Above the rear track roller of a tracked base, a cross tube is welded to the side beam's inner wall. The tube's front wall needs backing inside the beam. A plate outside this part already backs the rear one. Heights are from the roller's axis.

- Beam: 155 mm wide inside, top underside at 178 mm, inside corners of 10 mm radius.
- Tube: from 18 to 118 mm, walls 4 mm thick, the front wall centred 14 mm in front of the roller's axis.
- Roller, lifted in from below: radius 55 mm over the central 16 mm, 44 out to 34 mm each side, 34 out to 48, and 30.5 out to 56.
- Supports for the roller's ends stand against both walls, 5 mm thick, with their tops at 27 mm.
- Moment: 1.3 kN m in the plane of the tube wall.
- 300 a year.

Nothing passes through the beam here, so the web can be a closed plate and stay thin. It is 4 mm S355, the same as the tube wall whose load it carries on. Above the roller it is 115 mm deep. If it took the 1.3 kN m alone it would see 147 MPa, and the beam's top helps.

The lower edge steps over the roller. It is 63 mm above the axis in the middle, 8 mm over the rib, and falls to 49 mm at 44 mm from the centre. From 60 mm outward it lies at 27 mm, on top of the roller's supports, so it backs nearly the tube's full height. The roller can still be lifted straight up into place.

The plate is laser cut. Its 11 mm top corner radii clear the beam's bends, and 8 mm radii round the upper corners of the arch.

CAD program (CadQuery, mm):

```python
"""Roller web. Stands over the rear roller and backs the front wall of the tube.

u runs across the beam from its middle (X), z up from the floor (Y); the roller's axis lies at z = 117.
"""

import cadquery as cq

BEAM_W = 165
BEAM_Z1 = 300
BEAM_T, BEND_R = 5, 10
INSIDE = BEAM_W / 2 - BEAM_T
CROSS_TOP = 235
CROSS_WALL = 4
SADDLE_TOP = 144
ROLLER_WEB_T = CROSS_WALL
FIRST_ARCH, FIRST_ARCH_R = [(14, 180), (44, 166), (60, SADDLE_TOP), (INSIDE, SADDLE_TOP)], 8  # (u, z) of half the roller web's lower edge


def web(arch, radius, thickness):
    """Fills the beam above an arch that runs from the inner wall to the outer."""
    return (
        cq.Workplane("XY")
        .polyline([*arch, (INSIDE, BEAM_Z1 - BEAM_T), (-INSIDE, BEAM_Z1 - BEAM_T)])
        .close()
        .extrude(thickness / 2, both=True)
        .edges("|Z")
        .edges(">Y")
        .fillet(BEND_R + 1)
        .edges("|Z")
        .filter(lambda e: abs(e.Center().x) < INSIDE - 1 and SADDLE_TOP + 1 < e.Center().y < CROSS_TOP)
        .fillet(radius)
    )


arch = [(-u, z) for u, z in FIRST_ARCH[::-1]] + FIRST_ARCH

result = web(arch, FIRST_ARCH_R, ROLLER_WEB_T)
```
